A welding machine's control cabinet needs a roof and sloping operator panel, 300 a year. The side walls stand 269.6 mm apart inside. They are 346 mm high for 68 mm from the rear wall's inner face, then fall along a line that reaches 272 mm after the next 107 mm, at the outer face of a flat front cover. This cover, 1.21 mm thick, closes the cabinet below; its upper 4.5 mm holes are 263 mm up, 106 mm to each side. On the slope, from the middle of its front edge, a screen with a 136 x 100 mm body is centred 25 mm left and 65 mm up, with M3 threads 74 mm and 40 mm from its centre. A 22 mm stop button sits 108 mm right and 96 mm up. A handle with M6 screws at 180 mm centres, 19 mm behind the start of the slope, lifts 9 kg. Grinding dust must stay out.

Roof, slope and front edge come from one blank with two bends, so there is no joint between them for dust to enter. The bends turn 34.7 and 55.3 degrees. DC01 sheet of 1.21 mm folds tightly and welds neatly to the side and rear walls.

The last bend forms a 16 mm lip behind the front cover. It stiffens the panel's front edge, and two 3.2 mm holes in it take the cover's tapping screws. A blow on the stop button goes mainly into the welded side wall, 27 mm from the button's centre, and the upper bend, 34 mm from it.

All openings are laser-cut in the flat: 137 x 101 mm for the screen with four 3.4 mm holes, 22.3 mm for the button, and two 6.6 mm holes for the handle. These lie in the short level part, close to the bend and the welded rear edge, so the sheet barely gives when the cabinet is lifted.

The part in build123d (millimetres):

```python
"""Cabinet top, where it sits in the cabinet: the origin lies in the middle of the cabinet's underside, y to the rear, z up."""

import math
from collections import namedtuple
from build123d import *

X = (1, 0, 0)
Y = (0, 1, 0)
NZ = (0, 0, -1)
PITCH = {3: 0.5, 4: 0.7, 5: 0.8, 6: 1, 8: 1.25}  # ISO metric coarse
CLEAR = {3: 3.4, 4: 4.5, 5: 5.5, 6: 6.6, 8: 9}  # ISO 273 medium
Bore = namedtuple("Bore", "at way d depth kind through sink", defaults=("drill", True, 0))


def polar(radius, angle):
    return radius * math.cos(math.radians(angle)), radius * math.sin(math.radians(angle))


SKIN = 1.21
CAB_X, CAB_Y, CAB_HEIGHT, CAB_KNEE, CAB_FRONT = 136, 88, 346, 19, 272
SLOPE = math.degrees(math.atan2(CAB_HEIGHT - CAB_FRONT, CAB_KNEE + CAB_Y))
LIP_DEPTH = 16
COVER_SCREWS = [(-106, 263), (106, 263), (-126, 24), (126, 24)]
TAPPING_PILOT = 3.2
SCREEN_AT = (-25, 65)
SCREEN_BODY = (136, 100)
STOP_AT = (108, 96)
SCREEN_SCREWS = [(x, y) for x in (-74, 74) for y in (-40, 40)]
HANDLE_Y = 38
HANDLE_SCREW = 90
BASE = (Align.CENTER, Align.CENTER, Align.MIN)


def facing(at, way, x=None):
    """A place at this point whose z points this way."""
    return Plane(origin=at, z_dir=way, x_dir=x).location


def rod(at, way, d, length, mode=Mode.ADD):
    with Locations(facing(at, way)):
        Cylinder(d / 2, length, align=BASE, mode=mode)


def outline(points, plane=Plane.XY):
    """A sketch through these corners; a third number rounds the corner."""
    with BuildSketch(plane) as sketch:
        with BuildLine():
            Polyline(*[p[:2] for p in points], close=True)
        make_face()
        for x, y, radius in (p for p in points if len(p) == 3):
            fillet(sketch.vertices().sort_by_distance((x, y, 0))[0], radius)
    return sketch.sketch


def prism(points, plane, length, mode=Mode.ADD):
    extrude(outline(points, plane), length, dir=plane.z_dir, mode=mode)


def rectangle(x0, y0, x1, y1, radius=0):
    return [(x, y, radius) if radius else (x, y) for x, y in ((x0, y0), (x1, y0), (x1, y1), (x0, y1))]


def blind_depth(bore):
    """How far the drill's full diameter goes in a blind hole."""
    return bore.depth + (3 * PITCH[bore.d] if bore.kind == "tap" else 0.6 if bore.kind == "ream" else 0)


def drill_size(bore):
    if bore.kind == "tap":
        return round(bore.d - PITCH[bore.d] + 0.01, 1)
    if bore.kind == "bore" or bore.kind == "ream" and bore.d > 13:
        return round(bore.d) - 0.5
    return round(bore.d - 0.2, 1) if bore.kind == "ream" else bore.d


def drill(bores):
    for bore in bores:
        rod(bore.at, bore.way, bore.d, bore.depth, Mode.SUBTRACT)
        if not bore.through and bore.kind in ("tap", "ream"):
            rod(bore.at, bore.way, drill_size(bore), blind_depth(bore), Mode.SUBTRACT)
        if bore.sink:
            with Locations(facing(bore.at, bore.way)):
                Cone(bore.sink / 2, bore.d / 2, (bore.sink - bore.d) / 2, align=BASE, mode=Mode.SUBTRACT)


def flange(plane, a, b, angle, thickness, points):
    """Bends a flange from the edge a to b of a sheet that lies on plane, toward the left of that edge; inside radius one thickness.
    points: its outline, along the edge from a and away from the bend. Returns the flange's plane."""
    start, end, up = plane.from_local_coords(a), plane.from_local_coords(b), plane.z_dir
    along = (end - start).normalized()
    axis = Axis(start + up * (2 * thickness if angle > 0 else -thickness), along * math.copysign(1, angle))
    revolve(Face(Wire.make_polygon([start, end, end + up * thickness, start + up * thickness])), axis, abs(angle))
    side = Plane(axis.position + (start - axis.position).rotate(axis, abs(angle)), x_dir=along, z_dir=up.rotate(axis, abs(angle)))
    prism(points, side, thickness)
    return side


SLOPE_PLANE = Plane((0, -CAB_Y, CAB_FRONT), x_dir=X, z_dir=(0, -polar(1, SLOPE)[1], polar(1, SLOPE)[0]))
CAB_INNER = CAB_X - SKIN

roof, rear = Plane.XY.offset(CAB_HEIGHT - SKIN), CAB_Y - SKIN
setback = lambda angle: 2 * SKIN * math.tan(math.radians(angle / 2))
knee = CAB_KNEE + setback(SLOPE)
run = (CAB_KNEE + CAB_Y - SKIN) / math.cos(math.radians(SLOPE)) - setback(SLOPE) - setback(90 - SLOPE)
with BuildPart() as top:
    prism([(-CAB_INNER, knee), (CAB_INNER, knee), (CAB_INNER, rear, 1.5), (-CAB_INNER, rear, 1.5)], roof, SKIN)
    slope = flange(roof, (CAB_INNER, knee), (-CAB_INNER, knee), -SLOPE, SKIN, rectangle(0, 0, 2 * CAB_INNER, run))
    flange(slope, (0, run), (2 * CAB_INNER, run), SLOPE - 90, SKIN, rectangle(0, 0, 2 * CAB_INNER, LIP_DEPTH))
    with BuildSketch(SLOPE_PLANE):
        with Locations(SCREEN_AT):
            RectangleRounded(SCREEN_BODY[0] + 1, SCREEN_BODY[1] + 1, 1)
            with Locations(*SCREEN_SCREWS):
                Circle(CLEAR[3] / 2)
        with Locations(STOP_AT):
            Circle(22.3 / 2)  # IEC 60947-5-1, 22 mm
    extrude(amount=-SKIN, mode=Mode.SUBTRACT)
    drill([Bore((x, HANDLE_Y, CAB_HEIGHT), NZ, CLEAR[6], SKIN) for x in (-HANDLE_SCREW, HANDLE_SCREW)])
    drill([Bore((x, -CAB_Y + SKIN, z), Y, TAPPING_PILOT, SKIN) for x, z in COVER_SCREWS[:2]])

result = top.part
```
